An encoder's circuit board needs a lid, 20,000 a year. Zero is the board's upper face and up is away from the board. It runs at up to 108 °C.

The board is 53.6 mm across, 1.6 mm thick, and lies on a cup 54 mm outside. Its 8 mm centre hole opens into the optics below and must be shut off from the space above the board, where the plug comes in.

Three 2.2 mm self-tapping screws, 9.5 mm long, on a 46 mm circle at 30°, 150° and 270° hold lid and board to the cup; they need at least 6 mm of grip in its posts. A socket 9.5 mm wide and 4.3 mm high stands at 90°, centred 22.5 mm out, and its plug enters radially, 2.5 mm beyond it, with a latch that stands 4.8 mm above the board.

The motor's rear wall is 8.2 mm above the board, and looped leads start at 33 mm radius.

The lid has to close the centre hole and clamp the board, so it is moulded in PBT-GF30, which bears 108 °C, with 1.5 mm walls, and 1.2 mm at the sides of the screws' pockets.

It stands 6.6 mm high. That leaves 5.1 mm inside for the 4.3 mm socket and the plug's latch at 4.8 mm, and 1.6 mm to the motor's wall. A skirt reaches 3.6 mm down over board and cup, with about 0.3 mm of room all round. Its outside radius of 28.65 mm stays clear of the leads.

A tube of 8 mm bore hangs from the roof to the board and shuts the centre hole, so the plug's opening does not let dust into the optics. That opening is a 12 mm notch in the wall.

The screws sit in pockets with a 1.5 mm floor. Of their 9.5 mm, 9.5 - 1.5 - 1.6 = 6.4 mm then grips the posts, and the pockets' columns press directly on the board.

CAD program (build123d, mm):

```python
"""Encoder cap. z = 0 lies on the board. The board shuts the base, and the cap's middle tube shuts the board's bore, so that the optics have a closed room."""

import math
from build123d import *

CORE_DRAFT = 3
MOULD_DRAFT = 1
LEAD = 0.5  # how far the pockets' columns run into the outer wall
TRIO = (30, 150, 270)  # angles of the three screws
BASE_D = 54
BOARD_BORE = 8
BOARD_PCD = 46
BOARD_HOLE = 2.7
CAP_H, CAP_WALL, CAP_SKIRT, CAP_NOTCH_W, CAP_POCKET_D = 6.6, 1.5, 3.6, 12, 4.8


def polar(radius, angle):
    return radius * math.cos(math.radians(angle)), radius * math.sin(math.radians(angle))


def lean(length, angle):
    """What a wall of that length gives way at that draft."""
    return length * math.tan(math.radians(angle))


POSTS = [polar(BOARD_PCD / 2, a) for a in TRIO]
STANDING = (Align.CENTER, Align.CENTER, Align.MIN)
CAP_MOUTH = BASE_D / 2 + 0.15


def cap_notch():
    """The plug's way through the cap's wall."""
    with BuildPart() as notch:
        with BuildSketch(Plane.XY.offset(-CAP_SKIRT)):
            with Locations((0, CAP_MOUTH)):
                Rectangle(CAP_NOTCH_W, 8)
        extrude(amount=CAP_SKIRT + CAP_H - CAP_WALL, taper=CORE_DRAFT)
    return notch.part


def cap_pockets():
    """They sink the screws' heads."""
    with BuildPart() as pockets:
        with Locations(*[(*p, CAP_WALL) for p in POSTS]):
            Cone(CAP_POCKET_D / 2, CAP_POCKET_D / 2 + lean(CAP_H - CAP_WALL, MOULD_DRAFT), CAP_H - CAP_WALL, align=STANDING)
    return pockets.part


with BuildPart() as cap:
    with BuildSketch(Plane.XY.offset(-CAP_SKIRT)):
        Circle(CAP_MOUTH + CAP_WALL)
    extrude(amount=CAP_SKIRT + CAP_H, taper=MOULD_DRAFT)
    fillet(cap.edges().sort_by(Axis.Z)[-1], CAP_WALL)
    with BuildSketch(Plane.XY.offset(-CAP_SKIRT)):
        Circle(CAP_MOUTH)
    extrude(amount=CAP_SKIRT + CAP_H - CAP_WALL, taper=MOULD_DRAFT, mode=Mode.SUBTRACT)
    with BuildSketch(Plane.XY.offset(CAP_H - CAP_WALL)):
        with PolarLocations(BOARD_PCD / 2 + 2, len(TRIO), TRIO[0]):
            SlotCenterToCenter(4, CAP_POCKET_D + 2 * CAP_WALL - 0.4)
        Circle(CAP_MOUTH + LEAD, mode=Mode.INTERSECT)
        Circle(BOARD_BORE / 2 + CAP_WALL)
        Circle(BOARD_BORE / 2, mode=Mode.SUBTRACT)
    extrude(amount=CAP_WALL - CAP_H, taper=MOULD_DRAFT)
    add(cap_pockets(), mode=Mode.SUBTRACT)
    with Locations(*POSTS):
        Hole(BOARD_HOLE / 2 - 0.1)
    add(cap_notch(), mode=Mode.SUBTRACT)

result = cap.part
```
